Six of these carry the motors of a multirotor: 600 a year, all alike.

Datum: the lower frame plate's top face (z = 0), x outward, x = 0 at the outer screw row.
- Lower plate, 2 mm: M2.5 screws from below at (0, ±11).
- Upper plate, underside at z = 40, ending at x = 8: M2.5 screws from above at (0, ±11) and (-19, ±8).
- Motor, 28 mm across: axis at x = 173, seat at z = 40. Four M3 threads, one pair 16 mm apart at 50° to the arm, the other 19 mm apart at right angles to it. Screws may enter 3.5 mm at most.
- A speed controller, 52 × 24 × 8 mm, is tied underneath. Three phase leads leave the motor just above its seat, on the inward side, and must get down to it; supply and signal leads run inward between the plates.

Load: 12 N upward at the motor. Outdoors, dry, with knocks. The screws will be undone often.

Six hundred identical pieces a year pay for a mould, and PA6-GF30 gives the stiffness. The mould parts at z = 40; one half forms lattice, posts and fin, and a slide forms the fin's two windows. Walls have 0.75° of draft.

Two rails, 3 mm wide and 11 mm deep, carry the bending: near the root 12 × 147 / 114 gives about 15.5 MPa. Crossed 2 mm ribs join them, and the wide last opening lets the phase leads drop through.

At the root, two posts of 7.8 mm span the plates, and an arch between them leaves room for the leads. The six holes for the plates' screws take brass inserts, since plastic threads would wear. The posts are cored from both ends to avoid sink marks.

The motor pad is 2.8 mm thick, so an M3 × 6 screw enters by 3.2 mm. It has vents, and a recess under the shaft's end. The fin below the pad is 3 mm thick at its top, like the rails: at 6.4 mm, over twice the pad's 2.8 mm, it would sink there and might hold voids. Its draft leaves 1.7 mm at the foot. The heads of the motor's screws clear it by 1.9 mm, where the thicker fin would leave them less than 0.2 mm. A shallow sink line may still show in the seat above the fin; the motor spans it.

The model, in build123d:

```python
"""Arm."""

import math
from functools import cache
from build123d import *

UP = (Align.CENTER, Align.CENTER, Align.MIN)
DOWN = (Align.CENTER, Align.CENTER, Align.MAX)
SIDES = (1, -1)
MOTOR_R = 275
POST_H = 40
M3_CLEAR = 3.4
POST_R = 102
ARM_L = MOTOR_R - POST_R
DRAFT = 0.75
ROOT_END, ROOT_END_HALF = -24, 12
ROOT_HALF, ROOT_FROM, ROOT_TO = 15.5, -8, 24
WAIST_X, WAIST_HALF, WAIST_R = 115, 12, 400
PAD_R, PAD_FLOOR, PAD_UNDER, PAD_RING = 22, 2.8, 33.5, 2.6  # an M3 x 6 enters the motor by 3.2; 3.5 is its limit
RAIL_T, RAIL_UNDER, RAIL_EDGE = 3, 31, 1.2
RIM_H = 2
ROOF_T = 2.5
FOOT_HALF = 4
LATTICE_FROM, LATTICE_TO, LATTICE_BAYS, RIB_T, RIB_CORNER = 22, 142, 5, 2, 0.7
POST_HOLES = [(0, s * 11) for s in SIDES]
INNER_HOLES = [(-19, s * 8) for s in SIDES]
TOP_HOLES = POST_HOLES + INNER_HOLES
POST_D, BOSS_D, BOSS_H, POST_CORE_D, POST_CORE = 7.8, 7.2, 7, 2.8, 18
INSERT_HOLE = 5.5
INSERT_LEAD = 0.3
INSERT_SEAT = 3.5  # the hole that this M2.5 insert asks for; its knurl is 0.4 wider, melts into the nylon and is not drawn
ARCH_T, ARCH_Z = 2.5, 24
OPENING_X, OPENING = -9.5, (14, 10)  # opening in the root's roof; the upper plate covers it, and no lead passes
FIN_T = 3  # at its top, like the rails; a much thicker fin would sink in the mould
FIN_OUTLINE = [(-29.5, 38), (17, 38), (17, 32), (12, 30), (-7, -11), (-22, -11), (-24.5, 26), (-29.5, 31)]  # from the motor's axis
FIN_WINDOWS = [[(5.5, 26), (-19.8, 26), (-19, 12), (0.8, 15.8)], [(-1.8, 10.2), (-18.8, 7.2), (-18, -6.8), (-9.7, -6.8)]]
PAD_VENT_D, PAD_VENTS = 6, [(0, s * 13.5) for s in SIDES]
LUG_X, LUG_D, LUG_Z = 18, 5, 30
LOBE_R = 110
MOTOR_HOLE_TURN, MOTOR_HOLE_PAIRS = 50, (16, 19)
BEARING_D = 9
LEAD_PITCH = 2.4


def polar(r, azimuth):
    return r * math.cos(math.radians(azimuth)), r * math.sin(math.radians(azimuth))


MOTOR_HOLES = [polar(MOTOR_HOLE_PAIRS[k % 2] / 2, MOTOR_HOLE_TURN + 90 * k) for k in range(4)]


def drafted(sketch, height, angle=DRAFT):
    """A sketch of the XY plane, raised along z with sides that lean in."""
    prisms = []
    for face in sketch.faces():
        with BuildPart(mode=Mode.PRIVATE) as prism:
            extrude(face, amount=height, dir=(0, 0, 1))
            draft([f for f in prism.faces() if abs(f.normal_at().Z) < 0.5], Plane.XY, angle)
        prisms += prism.solids()
    return Compound(prisms)


def core_pin(sketch, top, height, angle=DRAFT):
    """The room that a core leaves: this sketch at the height top, growing wider downward."""
    with BuildSketch(mode=Mode.PRIVATE) as root:
        add(sketch)
        offset(amount=height * math.tan(math.radians(angle)))
    return Pos(0, 0, top - height) * drafted(root.sketch, height, angle)


@cache
def arm_plan():
    reach = math.hypot(ARM_L - WAIST_X, WAIST_HALF)
    flare = math.degrees(math.asin(PAD_R / reach) - math.atan2(WAIST_HALF, ARM_L - WAIST_X))
    x, y = polar(PAD_R, 90 + flare)
    half = [(ROOT_END, ROOT_END_HALF), (ROOT_FROM, ROOT_HALF), (ROOT_TO, ROOT_HALF), (WAIST_X, WAIST_HALF), (ARM_L + x, y)]
    with BuildSketch(mode=Mode.PRIVATE) as plan:
        with BuildLine():
            Polyline(*[(u, -v) for u, v in half[::-1]], *half)
            ThreePointArc(half[-1], (ARM_L + PAD_R, 0), (ARM_L + x, -y))
        make_face()
        for at, radius in ((ROOT_END, 5), (ROOT_FROM, 20), (ROOT_TO, 100), (WAIST_X, WAIST_R)):
            fillet(plan.vertices().filter_by_position(Axis.X, at - 0.01, at + 0.01), radius)
    return plan.sketch


def arm_half_width(x):
    return (arm_plan().face() & Pos(x, 0) * Face.make_rect(0.02, 4 * PAD_R)).bounding_box().max.Y


def arm_side():
    """The arm from the side: the post blends into the root and into the rails."""
    top = POST_H + RIM_H + 1
    with BuildSketch(Plane.XZ, mode=Mode.PRIVATE) as side:
        with BuildLine():
            corners = [(ROOT_END - 1, top), (ROOT_END - 1, POST_H - 5), (-FOOT_HALF - 1.5, POST_H - 6), (-FOOT_HALF, 0), (FOOT_HALF, 0), (FOOT_HALF + 2, RAIL_UNDER),
                       (WAIST_X, RAIL_UNDER), (ARM_L - PAD_R, PAD_UNDER), (ARM_L + PAD_R + 1, PAD_UNDER), (ARM_L + PAD_R + 1, top)]
            Polyline(*corners, close=True)
        make_face()
        for corner, radius in ((corners[2], 15), (corners[5], 22), (corners[6], 200), (corners[7], 200)):
            fillet(side.vertices().sort_by_distance((*corner, 0))[0], radius)
    return side.sketch


@cache
def arm_inside():
    with BuildSketch(mode=Mode.PRIVATE) as inside:
        add(arm_plan())
        offset(amount=-RAIL_T)
    return inside.sketch


def arm_inside_between(start, end, corner):
    with BuildSketch(mode=Mode.PRIVATE) as room:
        add(arm_inside())
        with Locations(((start + end) / 2, 0)):
            Rectangle(end - start, 4 * PAD_R, mode=Mode.INTERSECT)
        offset(amount=-corner, kind=Kind.INTERSECTION)
        offset(amount=corner)
    return room.sketch


def arm_lattice():
    """The openings between the crossed ribs and the spine; the last one is wide, for the motor's leads."""
    bay = (LATTICE_TO - LATTICE_FROM) / LATTICE_BAYS
    crossings = [LATTICE_FROM + (k + 0.5) * bay for k in range(LATTICE_BAYS)]
    slants = [math.degrees(math.atan2(arm_half_width(x) - RAIL_T + 0.5, bay / 2)) for x in crossings]
    with BuildSketch(mode=Mode.PRIVATE) as lattice:
        add(arm_inside())
        with Locations((LATTICE_FROM, 0)):
            Rectangle(LATTICE_TO - LATTICE_FROM, 4 * PAD_R, align=(Align.MIN, Align.CENTER), mode=Mode.INTERSECT)
            Rectangle(crossings[-1] - LATTICE_FROM, RIB_T, align=(Align.MIN, Align.CENTER), mode=Mode.SUBTRACT)
        for x, slant in zip(crossings, slants):
            with Locations((x, 0)):
                for s in SIDES:
                    Rectangle(2 * bay, RIB_T, rotation=s * slant, mode=Mode.SUBTRACT)
        offset(amount=-RIB_CORNER, kind=Kind.INTERSECTION)
        offset(amount=RIB_CORNER)
    return lattice.sketch


def fin_windows():
    """The cores of the fin's windows; they widen toward +y, the way their slide leaves."""
    with BuildSketch(mode=Mode.PRIVATE) as windows:
        for corners in FIN_WINDOWS:
            Polygon(*[(ARM_L + x, z) for x, z in corners[::-1]], align=None)
        fillet(windows.vertices(), 1.5)
    return Plane.XZ * core_pin(windows.sketch, FIN_T / 2 + 1, FIN_T / 2 + PAD_R + 5, 1)


def make_fin():
    top = FIN_OUTLINE[0][1]
    with BuildPart() as fin:
        with BuildSketch(Plane.XZ) as outline:
            Polygon(*[(ARM_L + x, z) for x, z in FIN_OUTLINE], align=None)
            fillet(outline.vertices().group_by(Axis.Y)[0], 1.5)
            fillet(outline.vertices().sort_by_distance((ARM_L + FIN_OUTLINE[-2][0], FIN_OUTLINE[-2][1], 0))[0], 8)
        extrude(amount=FIN_T, both=True)
        with BuildSketch(Plane.YZ):
            with Locations((0, top)):
                Trapezoid(FIN_T, 2 * top, 90 - DRAFT, align=(Align.CENTER, Align.MIN), rotation=180)
        extrude(amount=2 * ARM_L, mode=Mode.INTERSECT)
        add(fin_windows(), mode=Mode.SUBTRACT)
    return fin.part


@cache
def make_arm():
    parting = Plane.XY.offset(POST_H)
    hanging = Location((0, 0, POST_H), (180, 0, 0))
    plate_end = LOBE_R - POST_R + 0.3
    with BuildPart() as rim:
        extrude(parting * arm_plan(), amount=RIM_H)
        fillet(rim.edges().group_by(Axis.Z)[-1], RAIL_EDGE)
        with Locations((plate_end, 0, 0)):
            Box(POST_R, 4 * PAD_R, 2 * POST_H + 10, align=(Align.MAX, Align.CENTER, Align.MIN), mode=Mode.SUBTRACT)  # the upper plate lies here
        extrude(parting * arm_inside_between(LATTICE_FROM - 0.8, ARM_L + PAD_R, 1), amount=RIM_H, mode=Mode.SUBTRACT)
        with BuildSketch(parting):  # the ring round the motor, open for its leads
            with Locations((ARM_L, 0)):
                Circle(PAD_R - 2)
                Circle(PAD_R - 2 - PAD_RING, mode=Mode.SUBTRACT)
                Rectangle(PAD_R, 4 * LEAD_PITCH, align=(Align.MAX, Align.CENTER), mode=Mode.SUBTRACT)
        extrude(amount=RIM_H)
    with BuildPart() as arm:
        add(hanging * drafted(arm_plan(), POST_H + 1))
        extrude(arm_side(), amount=2 * PAD_R, both=True, mode=Mode.INTERSECT)
        # hollow under the root and under the motor pad
        add(core_pin(arm_inside_between(ROOT_END, LATTICE_FROM - RIB_T - 0.5, 1), POST_H - ROOF_T, POST_H), mode=Mode.SUBTRACT)
        add(core_pin(arm_inside_between(LATTICE_TO + RIB_T + 0.5, ARM_L + PAD_R, 1), POST_H - PAD_FLOOR, POST_H - PAD_FLOOR - RAIL_UNDER - 1), mode=Mode.SUBTRACT)
        add(core_pin(arm_lattice(), POST_H, POST_H - RAIL_UNDER + 3), mode=Mode.SUBTRACT)
        with BuildSketch(mode=Mode.PRIVATE) as wall:  # the wall between the posts, and its arch
            Rectangle(ARCH_T, 2 * POST_HOLES[0][1])
        add(hanging * drafted(wall.sketch, POST_H - ARCH_Z + 4))
        with Locations(Location((0, 0, ARCH_Z - 4), (0, 90, 0))):
            Cylinder(6.5, ARCH_T + 1, mode=Mode.SUBTRACT)
        for places, d, height in ((POST_HOLES, POST_D, POST_H), (INNER_HOLES, BOSS_D, BOSS_H)):
            with Locations(*[(x, y, POST_H) for x, y in places]):
                Cone(d / 2 - height * math.tan(math.radians(DRAFT)), d / 2, height, align=DOWN)
        with BuildSketch(parting):
            with Locations((OPENING_X, 0)):
                SlotOverall(*OPENING)
        extrude(amount=-ROOF_T, mode=Mode.SUBTRACT)
        add(rim.part)
        add(make_fin())
        with Locations((ARM_L + LUG_X, 0, POST_H - 1)):
            Cone(LUG_D / 2 - 0.3, LUG_D / 2, POST_H - 1 - LUG_Z, align=DOWN)
        # seats of the six inserts, each with a lead-in; the posts are cored from both ends
        with Locations(*[(x, y, POST_H) for x, y in TOP_HOLES]):
            Cylinder(INSERT_SEAT / 2, INSERT_HOLE, align=DOWN, mode=Mode.SUBTRACT)
            Cone(INSERT_SEAT / 2, INSERT_SEAT / 2 + INSERT_LEAD, INSERT_LEAD, align=DOWN, mode=Mode.SUBTRACT)
        with Locations(*[(x, y, POST_H) for x, y in POST_HOLES]):
            Cone(POST_CORE_D / 2 - 0.25, POST_CORE_D / 2, POST_CORE, align=DOWN, mode=Mode.SUBTRACT)
        with Locations(*POST_HOLES):
            Cylinder(INSERT_SEAT / 2, INSERT_HOLE, align=UP, mode=Mode.SUBTRACT)
            Cone(INSERT_SEAT / 2 + INSERT_LEAD, INSERT_SEAT / 2, INSERT_LEAD, align=UP, mode=Mode.SUBTRACT)
            Cone(POST_CORE_D / 2, POST_CORE_D / 2 - 0.25, POST_CORE, align=UP, mode=Mode.SUBTRACT)
        for places, d in ((MOTOR_HOLES, M3_CLEAR), (PAD_VENTS, PAD_VENT_D)):  # the motor's 16 x 19 pattern, and vents
            with Locations(*[(ARM_L + x, y, POST_H) for x, y in places]):
                Cone(d / 2 + 0.05, d / 2, PAD_FLOOR, align=DOWN, mode=Mode.SUBTRACT)
        with Locations((ARM_L, 0, POST_H)):
            Cylinder(BEARING_D / 2 - 0.5, 1.5, align=DOWN, mode=Mode.SUBTRACT)  # room under the shaft's end
    return arm.part


result = make_arm()
```
